This is the fixed part of a drone's outrunner motor. It carries the stator and the shaft's bearings, and stands on a plastic deck.

Heights in mm above the deck:
- Four M3 screws come up through the deck on a 30 circle.
- Two bearings, 8 x 16 x 5: the lower from 1.5 to 6.5, the upper from 14 to 19.
- A loose spacer, 13.5 across and 7.5 long, lies between their inner rings and must be roughly centred before the shaft goes in.
- When the shaft is pressed in, an anvil must reach the lower bearing from below.
- Stator: bore 22, seated at 8, 10 high. Its windings, from 39 across outward, hang down to 4.5.
- The turning bell is 68 across; its rim is at 3. Cooling air has to enter beneath it, and three leads pass down 23 from the axis, midway between two of the screws.
- Thrust 50 N, torque 1.4 N m.

Yearly need: 1,800.

Bearings and stator must share one axis, so the base is turned from aluminium around a central tower. The tower is 22 mm outside, for the stator, and leaves 3 mm of wall round the bearings. Their seats are 0.012 mm tight.

Between the seats the bore narrows to 14 mm. That makes a shoulder for each outer ring and keeps the loose spacer within 0.25 mm of the axis. The shoulders stand 7.5 mm apart, each placed within 0.02 mm, so that the spacer doesn't use up the bearings' end play. The lower seat is open beneath, for the anvil.

The four threads lie in a hub 38 mm across and 6 mm high. From it, six spokes 8 mm wide and 2 mm thick reach out to 66 mm and steady the motor on the deck. Air enters between them: 3 mm high x (214 - 48) mm of rim = 500 mm². The motor's leads pass through one of the gaps. The spokes are milled after turning.

The model, in CadQuery:

```python
"""Motor base; the deck lies at z = 13. Air comes in under the bell's rim through 500 mm2 between the spokes, passes the windings, and is flung out of the bell's vents."""

from math import cos, radians, tan
import cadquery as cq

BEARING_PRESS = 0.012
POD_TOP = 13
MOTOR_PCD = 30
BASE_D, BASE_HUB_D, BASE_SPOKE_W, TOWER_D, TOWER_BORE, TOWER_TOP = 66, 38, 8, 22, 14, 32
BEARING_D = 16
BEARING_W = 5
BEARING_Z = (14.5, 27)
STATOR_Z = 21


def slope(height, angle):
    return height * tan(radians(angle))


def lathe(points):
    """A solid of revolution about z, from (radius, z)."""
    return cq.Workplane("XZ").polyline(points).close().revolve(360, (0, 0, 0), (0, 1, 0))


def base_profile():
    r, low, high = (BEARING_D - BEARING_PRESS) / 2, BEARING_Z[0] + BEARING_W, BEARING_Z[1]
    return [(r + 0.4, POD_TOP), (BASE_D / 2, POD_TOP), (BASE_D / 2, POD_TOP + 2), (BASE_HUB_D / 2, POD_TOP + 2), (BASE_HUB_D / 2, 19), (13, 19), (13, STATOR_Z), (TOWER_D / 2 - 0.02, STATOR_Z),
            (TOWER_D / 2 - 0.02, TOWER_TOP - 0.5), (TOWER_D / 2 - 0.5, TOWER_TOP), (r + 0.3, TOWER_TOP), (r, TOWER_TOP - 0.3), (r, high), (TOWER_BORE / 2, high), (TOWER_BORE / 2, low), (r, low), (r, POD_TOP + 0.4)]


def base_inlets():
    """The gaps between the base's six spokes, open at the rim."""
    flank = lambda x: slope(x, 30) - BASE_SPOKE_W / 2 / cos(radians(30))
    root, mouth = BASE_HUB_D / 2 + 0.5, BASE_D / 2 + 6
    inlet = (
        cq.Workplane("XY")
        .polyline([(root, flank(root)), (mouth, flank(mouth)), (mouth, -flank(mouth)), (root, -flank(root))])
        .close()
        .extrude(STATOR_Z)
        .edges("|Z and <X")
        .fillet(4.5)
    )
    return [inlet.rotate((0, 0, 0), (0, 0, 1), 60 * k) for k in range(6)]


screws = cq.Workplane("XY").polarArray(MOTOR_PCD / 2, 45, 360, 4).circle(3 / 2).extrude(STATOR_Z)  # M3

base = lathe(base_profile()).cut(screws)
for inlet in base_inlets():  # the phase leads rise in one
    base = base.cut(inlet)

result = base
```
